Users clamp their vacuum line to this flange on the side of a pump.

- Line side: KF40 to ISO 2861, with 55 mm outside diameter, a recess 41.2 × 2.5 mm, a 3 mm rim and a 15° back. Its face stands 36 mm from the pump's pad.
- Pump side: a flat pad 62 × 60 mm with a 38 mm port in the middle. An O-ring groove in the pad spans 44 to 49.4 mm diameter. Four M5 threads lie on a 45 mm square; the cap screws have 8.5 mm heads.
- The screws must go in past the KF rim.
- Full vacuum inside, with damp gas; no paint or plating on wetted faces.
- 1,500 a year, at low cost.

Bare stainless 304 meets the damp gas without a coating. The shape is a square plate with a slim neck and a wide rim, so turning it from bar would make mostly chips. I have it investment-cast and finish only what matters: both ends are turned, the holes drilled and the surface passivated.

The 39 mm bore is slightly wider than the pump's port, so it does not narrow the line. It also leaves a 2.5 mm land inside the O-ring groove. The neck is 44.5 mm outside, a 2.75 mm wall, and meets the plate in a 3 mm fillet.

The plate is 57 mm square and 4 mm thick. Its screws lie 31.8 mm from the centre, so their 8.5 mm heads reach in to 27.6 mm and just pass the rim's 27.5 mm radius.

The part in OpenSCAD (millimetres):

```openscad
// Inlet flange.

$fn = 96;

INLET_PAD = 147;
INLET_FACE = 183;
INLET_PLATE = 57;
INLET_CORNER = 4;
INLET_T = 4;
INLET_PITCH = 45;
INLET_BORE = 39;
INLET_SCREW = 5.5;
NECK_FILLET = 3;
KF40 = [55, 41.2, 44.5];  // outside, recess, tube
KF_RIM = 3;
KF_RECESS = 2.5;
KF_ANGLE = 15;
eps = 0.01;


function corners(a, b) = [for (c = [[1, 1], [-1, 1], [-1, -1], [1, -1]]) [c[0] * a / 2, c[1] * b / 2]];

function lean(height, angle) = height * tan(angle);

// An ISO 2861 flange, from its tube over the rim to the floor of its recess.
function kf_profile(size, face) =
    let (outside = size[0] / 2, recess = size[1] / 2, tube = size[2] / 2)
    [[tube, face - KF_RIM - lean(outside - tube, KF_ANGLE)], [outside, face - KF_RIM], [outside, face],
     [recess, face], [recess, face - KF_RECESS], [0, face - KF_RECESS]];

// The foot of a tube of radius r, filleted onto a plate whose top is at z.
function neck_profile(r, z, fillet, steps = 24) =
    [for (i = [0 : steps])
        let (a = 270 - 90 * i / steps)
        [r + fillet + fillet * cos(a), z + fillet + fillet * sin(a)]];


module rounded(size, r) {
    offset(r = r) offset(delta = -r) square(size, center = true);
}

module plate() {
    linear_extrude(INLET_T) rounded(INLET_PLATE, INLET_CORNER);
}

module neck() {
    rotate_extrude()
        polygon(concat(
            [[0, 0], [KF40[2] / 2 + NECK_FILLET, 0]],
            neck_profile(KF40[2] / 2, INLET_T, NECK_FILLET),
            kf_profile(KF40, INLET_FACE - INLET_PAD)
        ));
}

module screws() {
    for (p = corners(INLET_PITCH, INLET_PITCH))
        translate([p[0], p[1], -eps]) cylinder(d = INLET_SCREW, h = INLET_T + 1);
}


difference() {
    union() {
        plate();
        neck();
    }
    translate([0, 0, -eps]) cylinder(d = INLET_BORE, h = INLET_FACE - INLET_PAD + 2 * eps);
    screws();
}
```
